- Takes the pull of the two bolts that hold a landing leg to a drone's hollow side beam.
- The beam is 22 mm wide and 50 mm high, with 2.2 mm aluminium walls. The leg is on its outer face, this part on its inner face.
- Two M6 bolts, 22 mm apart and centred on the beam's height, come through and stand 7 mm out of the inner face. Their row leans 12° to the beam at the front legs and 48° at the rear ones.
- A tank wall lies 14 mm from the inner face.
- In a 2 g landing a leg takes 510 N, 52 mm outside the beam. The leg's tab bears 10 mm above the bolts, so together they pull about 2.7 kN.
- Four per drone, 80,000 a year; outdoors, wet.

Two loose nuts would press on small spots of a 2.2 mm wall, and each would have to be held with a spanner beside the tank. One plate with two threads spreads the pull and cannot turn.

Its outline is a plain rectangle, so it is sawn from flat bar, drilled and tapped. 6061-T6 matches the beam, so the two don't corrode each other.

It is 8 mm thick. The bolts reach 7 mm into it, which gives more than one diameter of thread, and their tips stay inside. At 36 × 20 mm it presses on the beam with about 4 MPa at 2.7 kN. Turned to 48° it is about 40 mm high, so it stays on the 50 mm face and one plate serves front and rear. Tumbling takes off the saw's burrs before painting.

The model, in CadQuery:

```python
"""Nut plate. Spreads the pull of a landing leg's two bolts over the side beam's inner wall."""

import cadquery as cq

TAB_BOLT = 11
NUT_PLATE = (36, 20, 8)

SIDES = (1, -1)

result = (
    cq.Workplane("XY")
    .box(*NUT_PLATE, centered=(True, True, False))
    .faces(">Z")
    .workplane(origin=(0, 0, 0))
    .pushPoints([(s * TAB_BOLT, 0) for s in SIDES])
    .hole(6)
)
```
